- A leg linkage swings on plain pivots. At each side of a pivot, one of these pieces joins a block to the cheek of a nylon bracket and lets the bracket turn.
- Datum: the block's side face. In it is a seat 5.5 mm in diameter and 2.4 mm deep, with an M3 thread behind.
- The cheek starts 0.3 mm from that face, is 4 mm thick and has an 8 mm bore.
- The screw must be tight without pinching the cheek.
- Radial load up to about 35 N; slow swinging, dry, no grease. When the power is cut, a lifted leg straightens until its knee meets two rubber stops, with up to 2.1 N m at a lever of 9.4 mm: for a moment, about 110 N on each of the two bushes there.
- The screw head, 5.6 mm across and 2.4 mm high, must not stand out: cables pass close by.
- Quantity: 14 a year. Two of them sit on the idle side of a hip servo, whose boss has the same seat and thread.

The cheek must stay free while the screw is tight, so the bush itself takes the clamping. Its shank is 4.6 mm long: 4 mm of cheek with 0.3 mm at each side. The screw presses the shank against the block and never touches the cheek.

A spigot 5.45 mm in diameter and 2 mm long centres it in the seat, because an M3 screw in a 3.2 mm bore would let it wander. The shank is 7.7 mm in the 8 mm bore. The load is 35 N / (7.7 × 4 mm²) = 1.1 MPa, so acetal runs dry on nylon without a bearing. At the knee's stops it is 110 N / (7.7 × 4 mm²) = 3.6 MPa for a moment, about a tenth of what the nylon bears before it yields.

The 11 mm flange overlaps the bore by 1.5 mm all round. It is 4 mm thick, to sink the screw head in a 2.7 mm deep counterbore.

All its faces are round and on one axis, so it is turned from acetal rod.

The part in OpenSCAD (millimetres):

```openscad
// Pivot bush. Centred by its spigot and screwed tight against a block; the bracket's cheek turns on its shank.
//
// z = 0 is the spigot's inner end and +z points out of the block, whose side face lies at z = 2.

$fn = 96;

clear_3 = 3.2;
u_width = 48;
block_width = 39.4;
bush_d = 7.7;
bush_flange = [11, 4];
bush_sink = [6, 2.7];
bush_length = (u_width - block_width) / 2 + 0.3;
bush_top = bush_length + bush_flange[1];
bush_chamfers = [0.3, 0.8];
spigot_d = 5.45;
spigot_length = 2;
eps = 0.01;

module bush_body() {
    top = spigot_length + bush_top;
    rotate_extrude()
        polygon([
            [0, 0],
            [spigot_d / 2 - bush_chamfers[0], 0],
            [spigot_d / 2, bush_chamfers[0]],
            [spigot_d / 2, spigot_length],
            [bush_d / 2, spigot_length],
            [bush_d / 2, spigot_length + bush_length],
            [bush_flange[0] / 2, spigot_length + bush_length],
            [bush_flange[0] / 2, top - bush_chamfers[1]],
            [bush_flange[0] / 2 - bush_chamfers[1], top],
            [0, top]
        ]);
}

module bush() {
    difference() {
        bush_body();
        translate([0, 0, -eps])
            cylinder(d = clear_3, h = spigot_length + bush_top + 2 * eps);
        translate([0, 0, spigot_length + bush_top - bush_sink[1]])
            cylinder(d = bush_sink[0], h = bush_sink[1] + eps);
    }
}

bush();
```
